Between a capper's spindle and its plastic chuck goes this hub. Heights are measured down from the lower face of the spindle's bearing.

- Spindle: 12 mm, ends at 22, M6 thread in its end. Two flats at right angles, 5 mm from the axis, centred at 14.
- Bearing: inner ring 17 mm across; a fixed cap with a 24 mm hole covers it down to 3.
- Chuck: acetal, seats at 30, floor 6 mm thick with a 12 mm hole. Two 4 mm pins drive it, opposite each other on a 15 mm radius, at 45 and 225 degrees where the flats face 0 and 270. One M6 screw with an 18 mm washer holds it from below.

The hub passes 3 N m, and 200 N of upward push, which must go into the bearing's inner ring. Chucks are changed often. 24 a year.

Torque comes in through two M6 set screws on the spindle's flats and leaves by two pins: 3 N m / (2 x 15 mm) = 100 N each. The pins press into 3.98 mm holes, 6 mm deep. A 40 mm body leaves 3 mm of metal outside them and 14 mm of thread for the set screws.

Acetal creeps under a tight screw. So an 11.9 mm boss, 6 mm long, passes through the chuck's floor, and the washer clamps steel on steel.

The upward push goes through a 16 mm collar that reaches past the bearing cap to the inner ring and touches nothing else. The body stays 1 mm below the cap. The 12.1 mm bore ends 1 mm beyond the spindle, so the M6 screw really draws the collar against the bearing.

It is turned from 42CrMo4 bar, so that the set screws can be tightened hard and the pin holes stand up to repeated chuck changes, and is blackened.

The part in build123d (millimetres):

```python
"""Drive hub. Its boss passes through the chuck, so that the screw clamps steel on steel.
z points up, and the lower face of the spindle's bearing is at z = -83."""

import math
from build123d import *

def polar(r, angle, z=0):
    return (r * math.cos(math.radians(angle)), r * math.sin(math.radians(angle)), z)


LOWER_BEARING_Z = -83
BEARING = (12, 28, 8)
CAP_T = 3
HUB_D = 40
HUB_LOW = -113
HUB_SET_Z = -97
HUB_PIN_R = 15
SPINDLE_END = -105
CHUCK_SINK = 6
HUB_BOSS_D = 12
HUB_PIN_HOLE = 3.98
M6 = (6, 1)
CLEAR = {3: 3.4, 4: 4.5, 5: 5.5, 6: 6.6, 8: 9, 10: 11, 12: 13.5}
UP = (0, 0, 1)
DOWN = (0, 0, -1)
RIGHT = (1, 0, 0)
FRONT = (0, -1, 0)
ABOVE = (Align.CENTER, Align.CENTER, Align.MIN)


def at(way, x=0, y=0, z=0, toward=None):
    """A place on a face whose outward normal is way."""
    return Plane((x, y, z), x_dir=toward or (RIGHT if abs(way[2]) > 0.5 else UP), z_dir=way).location


def on(way, *points):
    return Locations(*[at(way, *point) for point in points])


def around(count, start=0):
    return [start + 360 * k / count for k in range(count)]


def boss(d, z0, z1, mode=Mode.ADD):
    with Locations((0, 0, z0)):
        Cylinder(d / 2, z1 - z0, align=ABOVE, mode=mode)


def drilled(d, depth):
    boss(d, -depth, 0, Mode.SUBTRACT)


def outline(*points, plane=Plane.XY, radius=0):
    """A closed sketch through points; a third number on a point chamfers that corner."""
    corners = []
    for before, point, after in zip(points[-1:] + points[:-1], points, points[1:] + points[:1]):
        here = Vector(*point[:2])
        corners += [here + (Vector(*other[:2]) - here).normalized() * point[2] for other in (before, after)] if len(point) > 2 else [here]
    with BuildSketch(plane) as sketch:
        with BuildLine():
            Polyline(*[a for a, b in zip(corners, corners[1:] + corners[:1]) if (a - b).length > 1e-6], close=True)
        make_face()
        if radius:
            fillet(sketch.vertices(), radius)
    return sketch.sketch


def section(*points):
    """The half section (diameter, z, chamfer) of a round piece."""
    return outline(*[(d / 2, *rest) for d, *rest in points], plane=Plane.XZ)


bore, boss_d, top = BEARING[0] + 0.1, HUB_BOSS_D - 0.1, LOWER_BEARING_Z - CAP_T - 1
with BuildPart() as hub:
    revolve(section((CLEAR[6], HUB_LOW - CHUCK_SINK), (boss_d, HUB_LOW - CHUCK_SINK, 0.5), (boss_d, HUB_LOW), (HUB_D, HUB_LOW, 1), (HUB_D, top, 1), (16, top),
                    (16, LOWER_BEARING_Z), (bore, LOWER_BEARING_Z, 0.3), (bore, SPINDLE_END - 1), (CLEAR[6], SPINDLE_END - 1)), Axis.Z)
    for way in (RIGHT, FRONT):
        with on(way, (HUB_D / 2 * way[0], HUB_D / 2 * way[1], HUB_SET_Z)):
            drilled(M6[0], HUB_D / 2)
    with on(DOWN, *[polar(HUB_PIN_R, a, HUB_LOW) for a in around(2, 45)]):
        drilled(HUB_PIN_HOLE, 6)
        drilled(3.8, 8)

result = hub.part
```
